Each leg of a vibratory feeder has a steel core, 65 mm wide and 9.6 mm thick, that is bent to and fro by an actuator on each face. Please design the actuator; we need 2,400 a year.

Measure from the middle of the core's face. The actuator is glued there on an insulating sheet of 71 × 54 × 0.2 mm, so its back can't be reached afterwards. Two leads are soldered to its outer face, 2.5 mm above and below the middle. From any live surface to the core there must be 2.5 mm of creepage, even with sheet and actuator each 0.2 mm out of place.

The drive runs on 0 to 250 V at up to 152 Hz, with 25 mA per actuator. At full stroke the core's surface strains by ±0.037 %. The glue leaves the actuator compressed by 25 MPa at 20 °C, half that at 40 °C.

The plate is PZT, 65 × 48 × 0.8 mm, pressed, fired, ground, silvered and poled. It is as wide as the core and leaves 3 mm of sheet above and below. At the worst slip the creepage is 3 − 0.4 + 0.2 = 2.8 mm.

Current sets the thickness. With an estimated permittivity of 2,650 the plate has 86 nF and draws 2π × 152 × 86 nF × 250 V = 20.5 mA. At 0.6 mm it would draw 27 mA, over the limit.

The ceramic's outer face lies 4.8 + 0.2 + 0.8 = 5.8 mm from the core's mid-plane, and the core's surface 4.8 mm, so the ceramic swings by up to 60 GPa × 0.00037 × 5.8 / 4.8 = 27 MPa. The 25 MPa of compression falls 2 MPa short of that at 20 °C, and 14 MPa short at 40 °C; whether the ceramic bears this tension is still to be tested.

Since the back is glued down, its electrode wraps round the upper edge and runs down the front as a 4 mm tab to just above the middle. Both leads can then be soldered side by side. A bare gap of 1.6 mm parts the tab from the front electrode.

The model, in build123d:

```python
"""Piezo plate. Silvered on both faces. The back electrode wraps round the upper edge and runs down the front as a tab,
which a bare gap parts from the front electrode. The tab marks the face that is poled positive.
The plate's back is z = 0, 0.2 mm off the core's face; y is up"""

from build123d import *

LEG_W = 65
PIEZO_W = LEG_W
PIEZO_L = 48
PIEZO_T = 0.8
PIEZO_CORNER = 1
ELECTRODE_T, ELECTRODE_TAB_W, ELECTRODE_GAP = 0.02, 4, 1.6
LOW = (Align.CENTER, Align.CENTER, Align.MIN)


def piezo_blank():
    with BuildPart() as plate:
        Box(PIEZO_W, PIEZO_L, PIEZO_T, align=LOW)
        chamfer(plate.edges().filter_by(Axis.Z), PIEZO_CORNER)
    return plate.part


with BuildPart() as plate:
    add(piezo_blank())
    with BuildSketch(Plane.XY.offset(PIEZO_T)):
        tip = (0, (ELECTRODE_GAP + ELECTRODE_TAB_W) / 2)
        SlotCenterPoint((0, PIEZO_L / 2), tip, ELECTRODE_TAB_W + 2 * ELECTRODE_GAP)
        SlotCenterPoint((0, PIEZO_L / 2), tip, ELECTRODE_TAB_W, mode=Mode.SUBTRACT)
    extrude(amount=-ELECTRODE_T, mode=Mode.SUBTRACT)

result = plate.part
```
